End cap for an air cylinder, 10,000 a year; the same cap closes both ends. Datum: barrel face z=0, outward positive; bore axis x=y=0; port face y=27.25.

- Barrel: 40 mm bore, lead-in 1.2 mm long; 38×1.2 O-ring. Match its 54.5 mm outline (flats 49.5 before 0.8 corner radii, straight flanks 28) and paired switch slots in three faces: pitch 11, mouth 5.4, lip 1.4 thick, room 6.6, depth 5.7.
- Piston: buffer Ø26.6–33.6 lands at z=-2.5 with 5.1 kN and bulges; lip reaches z=-4.5 as it lands, and z=-3.8 when the buffer gives 0.7 mm at the hardest impact.
- Rod Ø11.97: bush 12×14×10; push-in seal Ø17×5.1, bead Ø18.1 ending 4 mm above its floor, needing a 5.5 mm seat.
- G1/8 port: x=8, 8.2 mm from the outer face.
- Screws at (-19,19), (19,-19): M10, heads 13.5×8, sunk, 6 mm of cap beneath.
- Other corners: M6, centring bores 9×5.

Air: 10 bar, 572 cm³/s.

Bush, shoulder and seal seat need 10 + 0.8 + 5.5 = 16.3 mm. I let the bush start 1.8 mm inside the spigot, so the cap itself is only 14.5 mm thick.

It is a slice of solid 6061-T6 profile that already has the outline and slots. Spigot, bush seat and seal seat are turned on one centre, because they align rod and barrel. Drilling and anodising follow.

The spigot is 39.94 mm across and 3.5 mm long, which is 1 mm short of the piston's lip as the buffer lands, and still 0.3 mm short when the buffer gives 0.7 mm at the hardest impact. Its O-ring groove begins past the barrel's lead-in and squeezes the cord by 25 %. The stop at z = -2.5 is 35 mm across and flares to 37 mm, so the buffer can bulge.

A groove of 18.2 mm holds the seal's bead. Its outer wall is square to hold pressure.

Air goes down a 4.5 mm duct and through a 4 mm passage into a 26 mm recess, at about 45 m/s.

The part in build123d (millimetres):

```python
"""Bearing cap."""

from build123d import *

BORE = 40
SIDE = 54.5
FLAT = 49.5  # port face and underside, between the curved flanks
FLANK = 28  # straight middle of a flank
CORNER_R = 0.8
EDGE = 0.2  # broken edge at the seams and the outer faces
LEAD_IN = 0.3
PATTERN = 38  # mounting square of ISO 21287 for this bore
SCREW_CORNERS = [(-PATTERN / 2, PATTERN / 2), (PATTERN / 2, -PATTERN / 2)]
OTHER_CORNERS = [(-x, y) for x, y in SCREW_CORNERS]
SLOT_FACES = (90, 180, 270)  # degrees from the port face
SLOT_PITCH = 11
SLOT_MOUTH = 5.4
SLOT_ROOM = 6.6
SLOT_LIP = 1.4
SLOT_DEPTH = 5.7
SLOT_R = 0.5
BORE_LEAD_IN_L = 1.2  # the mouth is wider than the lips and the fitted O-rings, so both start on the cone
MOUNT_D = 6  # M6 mounting threads, ISO 21287
CAP_T = 14.5
HEAD_BORE_D = 14  # holes at the corners
HEAD_BORE_DEPTH = 8.5
SCREW_HOLE_D = 10.5
CENTRING_D = 9
CENTRING_DEPTH = 5
CENTRING_LEAD_IN = 0.5
SPIGOT_D = BORE - 0.06  # spigot with its O-ring groove
SPIGOT_L = 3.5
RING_GROOVE_D = 38.2  # squeezes the cord by 25 %, and is filled to 79 %
RING_GROOVE_W = 1.6
RING_GROOVE_Z = -BORE_LEAD_IN_L  # the ring seals in the plain bore, past the lead-in
STOP_D = 35  # step that the piston's buffer lands on
STOP_Z = -2.5
STOP_MOUTH_D = STOP_D + 2 * (SPIGOT_L + STOP_Z)  # flared, so that the buffer can bulge
RECESS_D = 26  # recess that the air comes in by
RECESS_Z = -1.9
BUSH_D = 14  # wrapped bush 12 x 14 x 10 to ISO 3547 in an H7 seat
WEB_D = 12.5  # shoulder between bush and rod seal
WEB_T = 0.8
SEAL_D = 17  # open seat that the rod seal is pushed into
SEAL_DEPTH = 5.5
SEAL_LEAD_IN = (0.5, 0.87)  # across and along, 30 degrees
SEAL_Z = CAP_T - SEAL_DEPTH
CATCH_D = 18.2  # shallow groove for the seal's bead: square outward, ramped inward so that the outer lip rides on
CATCH_Z = 4  # its square wall, from the seat's floor
CATCH_W = 0.9
CATCH_RAMP = 1
BUSH_STOP_Z = SEAL_Z - WEB_T
PORT_X = 8
PORT_SETBACK = 8.2  # from the outer face
PORT_Z = CAP_T - PORT_SETBACK
PORT_D = 9.728
PORT_MOUTH_D = 10.4
PORT_THREAD_L = 8
PORT_CORE_D = 8.8
PORT_CORE_DEPTH = 12
DUCT_D = 4.5  # on down from the port's floor
DUCT_DEPTH = 21
PASSAGE_D = 4  # from the duct to the chamber
PASSAGE_Y = 7
DRILL_POINT = 0.3  # length of a 118 degree point, in diameters
FROM_BASE = (Align.CENTER, Align.CENTER, Align.MIN)
FROM_TOP = (Align.CENTER, Align.CENTER, Align.MAX)


def half_section(*points):
    """A closed outline of (diameter, z) points, to be revolved about z; a third number rounds that corner."""
    with BuildSketch(Plane.XZ) as section:
        with BuildLine():
            Polyline(*[(d / 2, z) for d, z, *_ in points], close=True)
        make_face()
        for d, z, radius in (point for point in points if len(point) == 3):
            fillet(section.vertices().sort_by_distance((d / 2, z))[0], radius)
    return section.sketch


def drilled(d, depth, z=0):
    """Half section of a blind hole with its point, from z along +z."""
    return half_section((0, z), (d, z), (d, z + depth), (0, z + depth + DRILL_POINT * d))


def outline():
    """Flat port face and underside; the flanks curve in to meet them."""
    with BuildSketch() as section:
        with BuildLine():
            Line((SIDE / 2, 0), (SIDE / 2, FLANK / 2))
            TangentArc((SIDE / 2, FLANK / 2), (FLAT / 2, SIDE / 2), tangent=(0, 1))
            Line((FLAT / 2, SIDE / 2), (0, SIDE / 2))
            mirror(about=Plane.YZ)
            mirror(about=Plane.XZ)
        make_face()
        fillet(section.vertices().filter_by(lambda v: abs(abs(v.X) - FLAT / 2) < 1e-3), CORNER_R)
    return section.sketch


def switch_slots():
    """The six T-slots, each with a flared mouth."""
    top, flare = SIDE / 2, (SLOT_ROOM - SLOT_MOUTH) / 2
    wall = [(SLOT_ROOM / 2, top + 1), (SLOT_ROOM / 2, top), (SLOT_MOUTH / 2, top - flare), (SLOT_MOUTH / 2, top - SLOT_LIP),
            (SLOT_ROOM / 2, top - SLOT_LIP - flare), (SLOT_ROOM / 2, top - SLOT_DEPTH)]
    with BuildSketch() as slot:
        Polygon(*[(-x, y) for x, y in wall], *reversed(wall), align=None)
        fillet(slot.vertices().group_by(Axis.Y)[0], SLOT_R)
    with BuildSketch() as slots:
        with Locations(*[Rot(0, 0, angle) for angle in SLOT_FACES]):
            with GridLocations(SLOT_PITCH, 0, 2, 1):
                add(slot.sketch)
    return slots.sketch


port = Plane((PORT_X, SIDE / 2, PORT_Z), z_dir=(0, -1, 0))
across, along = SEAL_LEAD_IN
groove_end, catch = RING_GROOVE_Z - RING_GROOVE_W, SEAL_Z + CATCH_Z
with BuildPart() as cap:
    extrude(outline(), CAP_T, dir=(0, 0, 1))
    chamfer(cap.edges().group_by(Axis.Z)[0] + cap.edges().group_by(Axis.Z)[-1], EDGE)
    extrude(switch_slots(), CAP_T, both=True, mode=Mode.SUBTRACT)
    # Spigot, with the O-ring's groove
    revolve(half_section((0, 0), (SPIGOT_D, 0), (SPIGOT_D, RING_GROOVE_Z), (RING_GROOVE_D, RING_GROOVE_Z), (RING_GROOVE_D, groove_end), (SPIGOT_D, groove_end),
                         (SPIGOT_D, LEAD_IN - SPIGOT_L), (SPIGOT_D - 2 * LEAD_IN, -SPIGOT_L), (0, -SPIGOT_L)), Axis.Z)
    # From the inside out: buffer step, air recess, bush seat, shoulder, seal seat with its lead-in
    revolve(half_section((0, -SPIGOT_L), (STOP_MOUTH_D, -SPIGOT_L), (STOP_D, STOP_Z), (RECESS_D, STOP_Z), (RECESS_D, RECESS_Z),
                         (BUSH_D + 2 * LEAD_IN, RECESS_Z), (BUSH_D, RECESS_Z + 2 * LEAD_IN), (BUSH_D, BUSH_STOP_Z), (WEB_D, BUSH_STOP_Z), (WEB_D, SEAL_Z),
                         (SEAL_D, SEAL_Z), (SEAL_D, CAP_T - along), (SEAL_D + 2 * across, CAP_T), (0, CAP_T)), Axis.Z, mode=Mode.SUBTRACT)
    # Groove for the seal's bead
    revolve(half_section((SEAL_D, catch - CATCH_W - CATCH_RAMP), (CATCH_D, catch - CATCH_W), (CATCH_D, catch), (SEAL_D, catch)), Axis.Z, mode=Mode.SUBTRACT)
    # Sunk holes for the flange screws
    with Locations(*[(x, y, CAP_T) for x, y in SCREW_CORNERS]):
        CounterBoreHole(SCREW_HOLE_D / 2, HEAD_BORE_D / 2, HEAD_BORE_DEPTH)
        Cone(HEAD_BORE_D / 2, HEAD_BORE_D / 2 + EDGE, EDGE, align=FROM_TOP, mode=Mode.SUBTRACT)
    # Mounting threads with centring bores on the other diagonal
    with Locations(*[(x, y, CAP_T) for x, y in OTHER_CORNERS]):
        CounterBoreHole(MOUNT_D / 2, CENTRING_D / 2, CENTRING_DEPTH)
        Cone(CENTRING_D / 2, CENTRING_D / 2 + CENTRING_LEAD_IN, CENTRING_LEAD_IN, align=FROM_TOP, mode=Mode.SUBTRACT)
    # Port, duct and passage to the chamber
    with Locations(port):
        Cone(PORT_MOUTH_D / 2, PORT_D / 2, (PORT_MOUTH_D - PORT_D) / 2, align=FROM_BASE, mode=Mode.SUBTRACT)
        Cylinder(PORT_D / 2, PORT_THREAD_L, align=FROM_BASE, mode=Mode.SUBTRACT)
    for place, d, depth in ((port, PORT_CORE_D, PORT_CORE_DEPTH), (port, DUCT_D, DUCT_DEPTH),
                            (Plane((PORT_X, PASSAGE_Y, RECESS_Z)), PASSAGE_D, PORT_Z - RECESS_Z)):
        revolve(place * drilled(d, depth), Axis(place.origin, place.z_dir), mode=Mode.SUBTRACT)

result = cap.part
```
